A sealed hull of 6 mm aluminium sheet ends in an open section, and this frame gives it a flat face for a removable rear panel. Taking the hull's centre line at pivot height as datum, the section is 560 mm wide from z = −118 to 165, then leans in by 12° a side up to z = 272. The panel seals on foam and has M8 screws, with bonded sealing washers under their heads, at (±90, −98), (±258, −98), (±258, 75), (±238, 256) and (±90, 256); equipment on its inner face reaches x = ±215 up to z = 160, and ±200 above that up to z = 235. A skid plate hangs from the lower edge by M5 screws at x = −200, 0 and 200. Water may stand 500 mm deep, pressing on the panel with up to 0.7 kN. Yearly need: 30.

A foam seal needs a stiff, flat seat that 6 mm sheet edges can't give. I cut a closed ring from 10 mm 5052, which welds to a hull of aluminium sheet. A laser cuts it in one piece, so no joint crosses the sealing face.

The thickness comes from the threads. M8 gets 10 mm of engagement, and the M5 holes in the lower edge keep 2.5 mm of metal on each side. Those three holes are blind, with 17 mm of thread, so water at the skid plate can't follow them into the hull.

The window leaves a rim 36 mm high at the bottom, 38 mm wide at the sides and 32 mm high at the top. Every M8 hole keeps at least 12 mm of metal toward the opening, and the foam has a continuous band round it. The window's upper corners draw in with the leaning walls, and still clear the panel's equipment.

The model, in build123d:

```python
"""Rear frame, drawn flat: y is the height that the brief calls z, and the thickness runs rearward along z from the hull's edge."""

import math
from build123d import *

HALF_WIDTH = 280
BELLY = -118
KNEE = 165
BROW = 272
LEAN = 12
FRAME_T = 10
SKID_TAP = 17
SKID_X = (-200, 0, 200)
PANEL_SCREWS = [(s * x, z) for s in (1, -1) for x, z in ((90, -98), (258, -98), (258, 75), (238, 256), (90, 256))]
PITCH = {3: 0.5, 4: 0.7, 5: 0.8, 6: 1, 8: 1.25, 10: 1.5, 12: 1.75, 16: 2}


def tan(degrees):
    return math.tan(math.radians(degrees))


def outline(*corners):
    """A sketch through corners (x, y), or (x, y, radius) where they are rounded."""
    with BuildSketch() as sketch:
        Polygon(*[c[:2] for c in corners], align=None)
        for x, y, *radius in corners:
            if radius:
                fillet(sketch.vertices().sort_by_distance((x, y, 0))[0], radius[0])
    return sketch.sketch


def mirrored(*half):
    """The corners of an outline that is symmetric about its second axis."""
    return [*half, *[(-x, *rest) for x, *rest in reversed(half)]]


def chamfered(profile):
    """A turned profile of (r, z) or (r, z, chamfer) as plain corners."""
    corners = []
    for k, (r, z, *size) in enumerate(profile):
        for other in (profile[k - 1], profile[(k + 1) % len(profile)]) if size else ():
            share = size[0] / math.dist((r, z), other[:2])
            corners.append((r + (other[0] - r) * share, z + (other[1] - z) * share))
        if not size:
            corners.append((r, z))
    return corners


def half_section(profile):
    return Plane.XZ * outline(*chamfered(profile))


class BlindTap(BasePartObject):
    """A blind tapped hole down from the location, with the tap drill's run-out and point."""

    def __init__(self, d, depth):
        core, floor = (d - PITCH[d]) / 2, depth + 2.5 * PITCH[d]
        section = half_section([(0, 0), (d / 2, 0), (d / 2, -depth), (core, -depth), (core, -floor), (0, -floor - core * tan(20))])
        super().__init__(Solid.revolve(section.face(), 360, Axis.Z), mode=Mode.SUBTRACT)


def holes(d, places):
    """Holes through the sketch in hand."""
    with Locations(*places):
        Circle(d / 2, mode=Mode.SUBTRACT)


def lean_x(z):
    return HALF_WIDTH - (z - KNEE) * tan(LEAN)


END_OUTLINE = mirrored((HALF_WIDTH, BELLY, 2), (HALF_WIDTH, KNEE, 15), (lean_x(BROW), BROW, 2))
SKID_TAPS = [Location((x, BELLY, FRAME_T / 2), (90, 0, 0)) for x in SKID_X]  # in the frame's lower edge


def panel_seat(hole):
    with BuildSketch() as sketch:
        add(outline(*END_OUTLINE))
        add(outline(*mirrored((242, -82, 20), (242, KNEE, 20), (216, 240, 20))), mode=Mode.SUBTRACT)
        holes(hole, PANEL_SCREWS)
    return sketch.sketch


with BuildPart() as frame:
    extrude(panel_seat(8), FRAME_T)
    with Locations(*SKID_TAPS):
        BlindTap(5, SKID_TAP)

result = frame.part
```
